Four of these hold an electronics shelf above the battery of an indoor robot, so 800 a year. The steel plate below is 4 mm thick and the aluminium shelf above is 3 mm; both have 6.6 mm holes in line, and the shelf's underside must sit 168 mm above the plate. The shelf comes off for service from above while the pillars stay in place.

Shelf and electronics weigh 2.1 kg. Allow a 5 g sideways jolt at a door sill, which is 26 N at the top of each pillar. Beside them there is a battery cover on one hand and a wheel hood on the other, 70 mm apart. It is dry in there and nobody sees them.

I use 12 mm round 6061 bar at its stock diameter, so the lathe only faces it to 168 mm, chamfers the edges by 0.5 mm and taps the ends. Inside a dry chassis it needs no finish.

Each end has a blind M6 thread, 16 mm deep in a 20 mm hole. Separate screws at top and bottom let the shelf come off without loosening the pillar. An M6 x 16 screw reaches 12 mm into the lower end and 13 mm into the upper, so one length serves both.

The jolt bends a pillar with at most 26 N x 168 mm = 4.4 N m, taken as if only its foot held it. Round the thread the section is a 12 mm ring with a 6 mm bore, 159 mm³, which sees 27 MPa. The thread keeps a 3 mm wall, and the pillar takes little of the 70 mm gap.

The model, in build123d:

```python
"""Shelf pillar."""

from build123d import *

THREAD_L = 16
LEAD_IN = 0.5  # chamfer round the outside of each end
SHELF_PILLAR_D, SHELF_PILLAR_L = 12, 168
CORE = {6: 5, 8: 6.8}  # tapping drills
ON = (Align.CENTER, Align.CENTER, Align.MIN)


def disc(d, z0, z1, at=(0, 0), mode=Mode.ADD):
    """A cylinder along z."""
    with Locations((*at, min(z0, z1))):
        Cylinder(d / 2, abs(z1 - z0), align=ON, mode=mode)


def tapped_ends(z0, z1, d, depth, drill):
    """A blind tapped hole in each end of an upright bar."""
    for end, way in ((z0, 1), (z1, -1)):
        disc(d, end, end + way * depth, mode=Mode.SUBTRACT)
        disc(drill, end, end + way * (depth + 4), mode=Mode.SUBTRACT)


with BuildPart() as pillar:
    disc(SHELF_PILLAR_D, 0, SHELF_PILLAR_L)
    chamfer(pillar.edges().filter_by(GeomType.CIRCLE), LEAD_IN)
    tapped_ends(0, SHELF_PILLAR_L, 6, THREAD_L, CORE[6])

result = pillar.part
```
